Join a servo motor to the strain-wave reducer that rolls a robot's wrist. The reducer's flange and your piece sit in a 140 mm bore.

Take the reducer's input face as the datum. A 110 mm pilot stands 3 mm out of it, inside a 138 mm flange with twelve 6.6 mm holes on a 125 mm circle, the first at 15 degrees. Long M6 screws come from the motor's side, through your piece and this flange, into the robot. The reducer's input hub goes 22 mm deep from the datum.

The motor has an 80 mm square flange, 10 mm thick, with a 70 mm pilot 3 mm long, four 6.6 mm holes on a 90 mm circle at 45 degrees, and a shaft 35 mm long.

The motor weighs 3.2 kg and gives about 6 N m at its peak. Dry; one a year.

Two pilots have to share one axis, so the plate is a disc with both bores turned: 70 mm for the motor, and a 110 mm recess, 3.5 mm deep, for the reducer. The torque is only 6 N m, and aluminium 6061-T6 carries it easily.

The thickness comes from the shaft. At 14 mm, the 35 mm shaft goes 21 mm into the 22 mm hub: nearly all of its length, without passing through. Under the recess 10.5 mm remain, which take four threaded M6 holes for the motor. Its M6 × 20 screws use 10 mm of them.

The recess is 0.5 mm deeper than the reducer's pilot is long. At 3 mm there would be no play, and the pilot could touch the floor before the flange seats on the plate.

The outside matches the reducer's 138 mm flange and leaves 1 mm all round in the bore. Twelve 6.6 mm holes let the long screws clamp plate and reducer to the robot together.

CAD program (build123d, mm):

```python
"""Roll motor plate. The motor's flange lies on z = 0, and the reducer's input face, the brief's datum, on z = 14."""

import math
from build123d import *

CLEAR = {4: 4.5, 5: 5.5, 6: 6.6, 8: 9, 10: 11, 12: 13.5, 16: 17.5, 20: 24}
LEAD_IN = 0.5  # chamfer on bores, spigots and shaft ends
RING_FIT = 0.02
REDUCER_FLANGE = (138, 17)
REDUCER_PILOT = (110, 3)
PILOT_ROOM = 0.5  # between the reducer's pilot and the recess's floor, so that the flange seats first
REDUCER_PCD = 125
WRIST_PILOT = 70
WRIST_PCD = 90
ROLL_PLATE_T = 14
UP = Location()
CUT = Mode.SUBTRACT


def at_z(z, way=UP):
    return Pos(0, 0, z) * way


def on(frame, places):
    return [frame * place for place in places]


def bolt_circle(pcd, count, face=UP, start=0):
    return [face * Rot(0, 0, start + k * 360 / count) * Pos(pcd / 2, 0, 0) for k in range(count)]


def profile(outside, inside=(), edge=LEAD_IN):
    """Half section of a turned piece. A step is (diameter, from, to), or (diameter, diameter, from, to) for a cone; the edges that lead are chamfered."""

    def side(steps, sign):
        steps = [(s[0] / 2, s[-3] / 2, *s[-2:]) for s in steps]
        points = []
        for k, (r0, r1, z0, z1) in enumerate(steps):
            for r, z, way, others in ((r0, z0, 1, steps[:k][::-1]), (r1, z1, -1, steps[k + 1:])):
                leads = r0 == r1 and all(sign * (r - q) > RING_FIT for o in others for q in o[:2])
                step = abs(r - others[0][0]) if others else math.inf
                c = min(step if step < edge + RING_FIT else edge, (z1 - z0) / 3) if leads else 0
                points += [(r - sign * c, z), (r, z + way * c)][::way]
        return points

    start, end = outside[0][-2], outside[-1][-1]
    bore = side(inside, -1) if inside else []
    if not bore or bore[0][1] > start:
        bore = [(0, start), (0, bore[0][1] if bore else end)] + bore
    elif bore[-1][1] < end:
        bore += [(0, bore[-1][1]), (0, end)]
    points = side(outside, 1) + bore[::-1]
    with BuildSketch(Plane.XZ) as section:
        Polygon(*[p for p, q in zip(points, points[1:] + points[:1]) if math.dist(p, q) > 1e-6], align=None)
    return section.sketch


def bore(places, *steps, point=False, chamfer_by=0):
    """A stepped hole under each place. A step is (diameter, depth); point ends it in a 118 degree drill's cone."""
    rim = [(0, 0), (steps[0][0] / 2 + chamfer_by, 0)]
    for (d, depth), top in zip(steps, (chamfer_by, *(s[1] for s in steps))):
        rim += [(d / 2, top), (d / 2, depth)][(top == 0):]
    rim.append((0, steps[-1][1] + point * steps[-1][0] / 2 / math.tan(math.radians(59))))
    cutter = Solid.revolve(Face(Wire.make_polygon([(r, 0, -z) for r, z in rim])), 360, Axis.Z)
    with Locations(*places):
        add(cutter, mode=CUT)


REDUCER_HOLES = bolt_circle(REDUCER_PCD, 12, start=15)
WRIST_MOTOR_HOLES = bolt_circle(WRIST_PCD, 4, start=45)

floor = ROLL_PLATE_T - REDUCER_PILOT[1] - PILOT_ROOM
with BuildPart() as plate:
    revolve(profile([(REDUCER_FLANGE[0], 0, ROLL_PLATE_T)], [(WRIST_PILOT, 0, floor), (REDUCER_PILOT[0], floor, ROLL_PLATE_T)]), Axis.Z)
    bore(on(at_z(ROLL_PLATE_T), REDUCER_HOLES), (CLEAR[6], ROLL_PLATE_T))
    bore(on(at_z(floor), WRIST_MOTOR_HOLES), (6, floor))

result = plate.part
```
